Four identical arms carry the motors of a 29 g folding quadcopter. Datum: hinge axis, x toward the motor, heights from the ground.

- Hinge: 3.5 mm stubs, 1.65 mm long, enter from shoulders at 13.25 and 19.95. Stop faces lie 2.5 mm either side of the arm's centreline; swing 120° or 125°.
- Detent: a leaf of 5 N/mm stands opposite the open arm, face 1.1 mm wide at 3.05 radius between 35° flanks, up to 19.9. At the 125° hinges its flank that holds the folded arm is turned 5° further round the axis, so that one lobe suits both swings. It should yield at 0.5 to 2 N on the motor.
- Motor: 6 x 15 mm can at x = 15.5, top at 23.2, shaft up, pulling up 0.125 N. Two 0.5 mm leads run from its base to the hinge axis, and up it through a slot in the upper stub.
- A separate foot closes the pod from 5.8 down, and covers the leads up the pod's inner side and under the beam at 13.3. Its fin, 3.6 mm wide, lies against a flat 4.05 mm from the motor's axis. Its 6.06 mm plug enters the pod up to 8.0, with a barb 1.4 mm wide on either side that catches an edge at 6.8. Its tongue, 1.4 mm wide and 15.1 high, clamps the leads at x = 2.1 to 3.4.
- Guard rail, outer side: head 4.2 x 0.9 mm, neck 2.4 mm, 14.6 to 19.9 high, face 4.9 mm from the motor's axis; latch 1.6 mm wide, 0.6 mm proud, from 16.2.
- 1 m falls, 1,000 folds; 1.2 million a year.

One ABS moulding combines hinge, detent, beam and motor mount. The mould parts along the arm's middle, which forms the pod's windows and side slots. Slides from above and below make the bores.

The barrel has a 3.6 mm bore for the stubs, and the leads pass between them. Its lobe rises to 3.5 mm radius, lifting the leaf 0.45 mm on 35° flanks. A flank keeps the leaf bent by 0.17 mm at the stop, so the arm doesn't rattle. The lobe's sloping underside pushes the leaf aside at assembly.

The beam is 5.0 x 6.6 mm, with a channel open below for the leads. Near the hinge one side is cut back for the leaf when folded.

In the pod, four crush ribs, 5.9 mm across, grip the 6 mm can. Thrust pulls upward, so four lips above the can take it, not the press fit.

The part in CadQuery (millimetres):

```python
"""Arm."""

import math
import cadquery as cq

WALL = 1.0
DRAFT = 0.6
ARM_L = 15.5
CORNERS = {"front right": (135, 120, 75, False), "front left": (225, 125, -11.5, True),
           "rear left": (315, 120, 86, False), "rear right": (45, 125, -11.5, True)}
CRUSH = 0.1
BORE_D = 3.6
ROOT_R = 2.8
WAY_W = 1.4
WAY_IN_Z = 15.35
CLAMP_X = (2.1, 3.4)
FINGER_R = 3.05
FINGER_FACE = 1.1
FLANK = 35
CAM_R = 3.5
CAM_Z = 19.0
RAMP_Z = 17.8
PRELOAD = 0.17
ARM_W, ARM_Z0, ARM_Z1 = 5.0, 13.3, 19.9
POD_R, POD_Z0, POD_Z1, RIM_R, LIP_R = 4.0, 5.8, 24.2, 4.2, 2.3
WINDOW_Z, PILLAR_W, SLOT_W, SLOT_Z = 20.3, 2.6, 1.6, 6.8
LUG_W, LUG_NECK, LUG_Z0, LUG_Z1, LUG_H, LUG_T = 4.2, 2.4, 14.6, 19.9, 0.9, 0.9
BARB_Z, BARB_W, BARB_H = 16.2, 1.6, 0.6
FIN_W = 3.6
SEAT_Z, MOUTH_R, FLAT_R, CHANNEL_X, CHANNEL_W, CRUSH_RIB_R = 17.0, 3.08, 4.05, 4.6, 2.8, 0.4
MOTOR_D = 6.0
MOTOR_TOP = POD_Z1 - WALL
LEAD_D = 0.5


def polar(r, angle):
    return r * math.cos(math.radians(angle)), r * math.sin(math.radians(angle))


def lean(height):
    return height * math.tan(math.radians(DRAFT))


def level(z):
    return cq.Workplane("XY", origin=(0, 0, z))


def both_sides(half):
    return half + [(x, -y, *r) for x, y, *r in reversed(half)]


def rounded(plane, corners):
    """A closed outline on a workplane through corners (x, y) or (x, y, radius)."""
    points = [cq.Vector(*c[:2]) for c in corners]
    for k, corner in enumerate(corners):
        p, r = points[k], (*corner, 0)[2]
        a, b = (points[k - 1] - p).normalized(), (points[(k + 1) % len(points)] - p).normalized()
        half = math.acos(a.dot(b)) / 2
        start = p + a * (r / math.tan(half))
        plane = plane.lineTo(start.x, start.y) if k else plane.moveTo(start.x, start.y)
        if r:
            middle = p + (a + b).normalized() * (r / math.sin(half) - r)
            end = p + b * (r / math.tan(half))
            plane = plane.threePointArc((middle.x, middle.y), (end.x, end.y))
    return plane.close()


def box_plan(plane, x0, x1, y, r0, r1):
    return rounded(plane, both_sides([(x0, y, r0), (x1, y, r1)]))


LEAST_SWING = min(swing for _, swing, *_ in CORNERS.values())


def turn(corner, angle):
    x, y = corner
    return polar(math.hypot(x, y), math.degrees(math.atan2(y, x)) + angle)


def lobe_flank():
    """The line of the flank that holds the arm open: the leaf's own, moved out by the preload."""
    x, y = -FINGER_R - PRELOAD, FINGER_FACE / 2
    return [(x + dx, y + dy) for dx, dy in (polar(run, 90 + FLANK) for run in (-0.8, 1.5))]


def lobe():
    """At either stop one of its flanks holds the leaf bent; its underside ramps the leaf aside as that comes up from below at assembly."""
    flank = lobe_flank()
    height = ARM_Z1 - RAMP_Z
    ramp = (
        cq.Workplane("XZ")
        .polyline([(ROOT_R, RAMP_Z), (2 * CAM_R - ROOT_R, RAMP_Z), (2 * CAM_R - ROOT_R, 2 * CAM_Z - RAMP_Z)])
        .close()
        .revolve()
    )
    return (
        rounded(level(RAMP_Z), [(0, 0), *flank, polar(3 * CAM_R, 180 - LEAST_SWING / 2),
                                *[turn((x, -y), -LEAST_SWING) for x, y in reversed(flank)]])
        .extrude(height)
        .intersect(level(RAMP_Z).circle(CAM_R).extrude(height))
        .edges("|Z")
        .filter(lambda e: math.hypot(e.Center().x, e.Center().y) > FINGER_R)
        .fillet(0.2)
        .cut(ramp)
    )


def pod():
    """The motor's tube about its own axis, with four lips that take the motor's thrust and four windows under its rim."""
    tube = rounded(cq.Workplane("XZ"), [(0, POD_Z0), (POD_R, POD_Z0, 0.3), (POD_R, MOTOR_TOP), (RIM_R, MOTOR_TOP),
                                        (RIM_R, POD_Z1, 0.55), (0, POD_Z1)]).revolve()
    top = level(MOTOR_TOP)
    cross = top.rect(3 * POD_R, PILLAR_W).extrude(WALL).union(top.rect(PILLAR_W, 3 * POD_R).extrude(WALL))
    tube = (
        tube
        .cut(cross.cut(top.circle(POD_R).extrude(WALL)))
        .cut(top.circle(LIP_R).extrude(WALL))
        .cut(top.circle(MOTOR_D / 2 - 0.2).extrude(WALL).cut(cross))
    )
    windows = (
        level(WINDOW_Z)
        .rarray(PILLAR_W + POD_R, PILLAR_W + POD_R, 2, 2)
        .rect(POD_R, POD_R)
        .extrude(MOTOR_TOP - WINDOW_Z)
    )
    # T-rail for a clip-on guard, with its barb; a flat for the foot
    x, z = POD_R + LUG_H, BARB_Z
    neck = box_plan(level(LUG_Z0), POD_R - 1, x, LUG_NECK / 2, 0, 0).extrude(LUG_Z1 - LUG_Z0)
    head = box_plan(level(LUG_Z0), x - LUG_T, x, LUG_W / 2, 0, 0.4).extrude(LUG_Z1 - LUG_Z0)
    barb = (
        cq.Workplane("XZ")
        .polyline([(x - 0.1, z), (x + BARB_H, z), (x + BARB_H, z + 0.9), (x - 0.1, z + 2.6)])
        .close()
        .extrude(BARB_W / 2, both=True)
    )
    flat = (
        cq.Workplane("XZ")
        .polyline([(-FLAT_R, POD_Z0), (0, POD_Z0), (0, ARM_Z0), (-FLAT_R - lean(ARM_Z0 - POD_Z0), ARM_Z0)])
        .close()
        .extrude(FIN_W / 2, both=True)
    )
    return tube.cut(windows).union(neck.union(head)).union(barb).union(flat)


def pod_bore():
    """The motor's seat under the lips; the outer slot and the way for the leads run out at the bottom."""
    seat, w = MOTOR_D / 2 + 0.03, SLOT_W / 2
    bore = (
        cq.Workplane("XZ")
        .polyline([(0, POD_Z0), (MOUTH_R + 0.2, POD_Z0), (MOUTH_R, POD_Z0 + 0.3), (seat, SEAT_Z), (seat, MOTOR_TOP), (0, MOTOR_TOP)])
        .close()
        .revolve()
    )
    # Four crush ribs grip the can
    rib = (
        cq.Workplane("XZ", origin=((MOTOR_D - CRUSH) / 2 + CRUSH_RIB_R, 0, SEAT_Z))
        .polyline([(0, 0), (CRUSH_RIB_R - 0.15, 0), (CRUSH_RIB_R, 1), (CRUSH_RIB_R, 1 + MOTOR_TOP - SEAT_Z), (0, 1 + MOTOR_TOP - SEAT_Z)])
        .close()
        .revolve()
    )
    for k in range(4):
        bore = bore.cut(rib.rotate((0, 0, 0), (0, 0, 1), 90 * k))
    for way, top in ((1, ARM_Z0), (-1, ARM_Z0 + 3.4)):
        foot = w + lean(top - POD_Z0)
        bore = bore.union(
            cq.Workplane("YZ")
            .polyline([(-foot, POD_Z0), (foot, POD_Z0), (w, top), (-w, top)])
            .close()
            .extrude(way * (POD_R + 0.5))
        )
    return bore


def arm_channel():
    """Open below. It narrows to a slot into the hinge's bore, under whose low roof the foot's tongue clamps the leads."""
    end, top, w = ARM_L - FLAT_R - lean(ARM_Z0 - POD_Z0), ARM_Z1 - 1.2, WAY_W / 2
    roof = WAY_IN_Z + LEAD_D / 2
    channel = (
        level(ARM_Z0)
        .polyline(both_sides([(CLAMP_X[1], w), (CHANNEL_X, w), (CHANNEL_X, CHANNEL_W / 2), (end, CHANNEL_W / 2)]))
        .close()
        .extrude(top - ARM_Z0, taper=DRAFT)
    )
    slot = rounded(cq.Workplane("XZ"), [(0, ARM_Z0), (CHANNEL_X, ARM_Z0), (CHANNEL_X, roof), (CLAMP_X[0], roof, 0.5),
                                        (0, roof + 1.5)]).extrude(w, both=True)
    return channel.union(slot)


def make_arm():
    bore = BORE_D / 2
    arm = rounded(cq.Workplane("YZ"), [(-ARM_W / 2, ARM_Z0), (ARM_W / 2, ARM_Z0), (ARM_W / 2, ARM_Z1, 0.3),
                                       (-ARM_W / 2, ARM_Z1, 0.3)]).extrude(ARM_L)
    # Room for the detent leaf beside the folded arm
    y = WAY_W / 2 + 0.95
    arm = arm.cut(
        rounded(level(ARM_Z0), [(0, y), (CHANNEL_X - 1.2, y, 1), (CHANNEL_X - 0.3, ARM_W / 2 + 0.2), (0, ARM_W)])
        .extrude(ARM_Z1 - ARM_Z0)
    )
    # Root: barrel, detent lobe and bore
    hinge = (
        cq.Workplane("XZ")
        .polyline([(0, ARM_Z0), (bore + 0.1, ARM_Z0), (bore, ARM_Z0 + 0.3), (bore, ARM_Z1 - 0.3), (bore + 0.1, ARM_Z1), (0, ARM_Z1)])
        .close()
        .revolve()
    )
    arm = arm.union(level(ARM_Z0).circle(ROOT_R).extrude(ARM_Z1 - ARM_Z0)).union(lobe()).cut(hinge)
    slot = level(SLOT_Z).center(ARM_L, 0).rect(SLOT_W, 3 * POD_R).extrude(ARM_Z0 - SLOT_Z)
    return (
        arm
        .union(pod().translate((ARM_L, 0, 0)))
        .cut(pod_bore().translate((ARM_L, 0, 0)))
        .cut(slot)
        .cut(arm_channel())
    )


result = make_arm()
```
